We need the plate that joins a cross member to the outer side of a conveyor's curved frame. Heights count from the cross member's axis.
- Frame: its inner face is concave, radius 1,439.5 mm, and reaches 17 mm above and below the axis. A 10.2 mm slot for M8 hammer nuts runs along its middle.
- Cross member: 40 mm square, tapped M8 on its axis. Its flat end stands 8 mm from the frame's face.
- Belt guides: their hooked feet lie from 32 to 44 mm above and below the axis, 0.5 mm behind the line of the frame's face. They come off the frame if they move 3.5 mm inward, and the plate must prevent that.
- Belt: it passes 44 mm above and 45 mm below the axis.
- Load: up to 140 N downward from the cross member.
- Dry, dusty surroundings, 5 to 35 °C.
- Quantity: 800 a year.

This plate joins a flat end to a hollow curve, and it also keeps the guides hooked on. It is sawn from 6061-T6 flat bar, milled on its back and anodised.

The back is crowned to the frame's 1,439.5 mm radius. Over the plate's 80 mm length that is 40²/(2 × 1,439.5) = 0.56 mm. A flat back would touch only at its two ends and leave that gap in the middle.

The height of 84 mm covers 10 mm of each guide's foot, so a foot meets the plate after 0.5 mm, well before it could unhook. The plate still ends 2 mm below the upper belt.

The screw into the cross member sits in a countersink on the crowned side. Its head is wider than the frame's slot, and if it stood proud it would hold the plate off the frame. Two 9 mm holes, 30 mm either side of the middle, take the frame screws. A 13 mm head there clears the cross member by 3.5 mm.

The model, in CadQuery:

```python
"""Outer cross plate."""

import math
import cadquery as cq

FRAME_W = 470
BELT_W = 455
BELT_INNER_R = 997
HALF = FRAME_W / 2
MID_R = BELT_INNER_R + BELT_W / 2
OUTER = 1
CLEAR = {4: 4.5, 5: 5.5, 6: 6.6, 8: 9}
PROFILE_W = 20
KEEPER_SUNK = 0.2
SINK = {d: 2.24 * d + 2 * KEEPER_SUNK for d in (4, 8)}  # countersinks for ISO 10642
CROSS_PLATE_L, CROSS_PLATE_H, CROSS_PLATE_T, CROSS_SCREW_X = 80, 84, 8, 30

side = OUTER

radius = MID_R + side * (HALF - PROFILE_W)
rise = side * (radius - math.sqrt(radius**2 - (CROSS_PLATE_L / 2) ** 2))
left, right = (-CROSS_PLATE_L / 2, rise), (CROSS_PLATE_L / 2, rise)

plate = (
    cq.Workplane("XZ")
    .moveTo(*right)
    .lineTo(CROSS_PLATE_L / 2, CROSS_PLATE_T)
    .lineTo(-CROSS_PLATE_L / 2, CROSS_PLATE_T)
    .lineTo(*left)
    .threePointArc((0, 0), right)
    .close()
    .extrude(CROSS_PLATE_H / 2, both=True)
    .faces(">Z")
    .workplane(origin=(0, 0, 0))
    .pushPoints([(-CROSS_SCREW_X, 0), (CROSS_SCREW_X, 0)])
    .hole(CLEAR[8])
)

head = SINK[8] / 2
countersink = (
    cq.Workplane("YZ")
    .polyline([
        (0, -1),
        (head + 1, -1),
        (CLEAR[8] / 2, head - CLEAR[8] / 2),
        (CLEAR[8] / 2, CROSS_PLATE_T),
        (0, CROSS_PLATE_T),
    ])
    .close()
    .revolve(360, (0, 0, 0), (0, 1, 0))
)

result = plate.cut(countersink)
```
